A 5 mm spring-steel rod turns in a hinge block, and it needs a shoulder so that it can't slide back through. That shoulder is your part.

Take its rear face as datum. It faces the flange of a plain bush, 11 mm across, with 0.2 mm of float. From there the rod runs straight for 22 mm and then bends away. The shoulder's position must be settable at assembly, to get the float right.

In a crouch the rod is pushed along its axis with up to 50 N, and at the datum it also carries 14.5 N m of bending. It must be free to flex there, with nothing to notch its surface. The place is exposed to rain and sweat, and clothing slides over it. We fit two to each walking aid, 20,000 a year.

Anything that bites into the rod would start a crack at its most stressed place, so there is no cross pin, groove or set screw. The ferrule is a plain ring, bonded with elastic adhesive at a gauged distance, which also sets the float.

Under 14.5 N m the rod bows about 0.06 mm over the ring's length. The bore is therefore 5.2 mm, leaving 0.09 mm all round, once plated, for adhesive and for that bow. The bond is 14.5 mm long: 50 N on 228 mm² is 0.22 MPa.

The outside is 10 mm, a little under the bush's flange, so the rear face bears fully on it. The front 4 mm taper to 7.5 mm to let clothing slide past. It ends well before the rod's bend.

It is drilled, turned and parted off free-cutting bar in one set-up, then painted with bore and rear face masked. Paint alone leaves the rear face bare, and rain and sweat would rust it where it rubs on the bush. Before painting, the ring is therefore zinc plated all over, 8 µm thick, and passivated; that takes only 0.016 mm off the bore.

CAD program (CadQuery, mm):

```python
"""Ferrule."""

import cadquery as cq

FERRULE_D, FERRULE_L, FERRULE_NOSE, FERRULE_TAPER, FERRULE_BORE = 10, 14.5, 7.5, 4, 5.2  # bonded on the rod with elastic methacrylate, at a gauged length from its end; the bore leaves the rod room to flex

# Zinc plated all over, 8 µm, and passivated; then painted with bore and rear face masked
bore, r = FERRULE_BORE / 2, FERRULE_D / 2
ferrule = (
    cq.Workplane("XZ")
    .polyline([
        (bore, 0),
        (r - 0.4, 0),
        (r, 0.4),
        (r, FERRULE_L - FERRULE_TAPER),
        (FERRULE_NOSE / 2, FERRULE_L),
        (bore + 0.3, FERRULE_L),
        (bore, FERRULE_L - 0.3),
    ])
    .close()
    .revolve(360, (0, 0, 0), (0, 1, 0))
)

result = ferrule
```
